When the transfer rod is drawn fully back, its moving parts, 1.6 kg, run against the closed end of the vacuum tube at up to 0.3 m/s. Design the buffer between them, and keep the blow under 500 N.

Take the tube's end face as zero. It is flat out to Ø36, in a Ø37 bore. The moving side is a flat steel hub of Ø15, which should come to rest 5.5 mm from it. A Ø6 shaft projects from the hub and ends 1 mm from the face; it must never touch. The buffer travels on this shaft, kept there by a clip of Ø11 that lies between 2.1 and 2.8 mm from the face.

The shaft may be turned while the rod is parked, so the buffer can rub on steel without grease. It sees 10⁻¹¹ mbar and bakes at 230 °C. Sixty rods a year take one each.

I make the buffer a shallow cup: its rim meets the tube's end, the hub presses on the middle, and the 2.5 mm floor between them dishes as a spring. At an estimated 1.5 kN/mm the run-in gives 0.3 × √(1.6 × 1.5 × 10⁶) = 465 N and 0.31 mm of travel, which leaves the shaft's end about 0.7 mm clear.

The cup is 5.5 mm deep outside and 3 mm inside. The hollow houses the clip, which then has 0.2 mm of play against the floor and never reaches the tube's end.

The rim is Ø34 outside and Ø30 inside. It stays on the flat part of the face and clears the bore by 1.5 mm. The Ø6.2 bore is loose on the shaft.

PEEK rubs on steel without grease and bears the bake; its outgassing is to be tested. Rim, hollow and bore are turned from rod in one chucking.

The part in CadQuery (millimetres):

```python
"""Rear buffer. Its rim meets the tube's end, and the hub bears on its middle."""

import cadquery as cq

EDGE = 0.3
BUFFER_T = 2.5
REAR_BUFFER_D = 34
REAR_BUFFER_HOLLOW_D = 30
REAR_BUFFER_BORE = 6.2
REAR_BUFFER_L = 5.5

result = (
    cq.Workplane("XY")
    .circle(REAR_BUFFER_D / 2)
    .extrude(REAR_BUFFER_L)
    .faces("<Z")
    .chamfer(EDGE)
    .cut(cq.Workplane("XY").circle(REAR_BUFFER_HOLLOW_D / 2).extrude(REAR_BUFFER_L - BUFFER_T))
    .cut(cq.Workplane("XY").circle(REAR_BUFFER_BORE / 2).extrude(REAR_BUFFER_L))
)
```
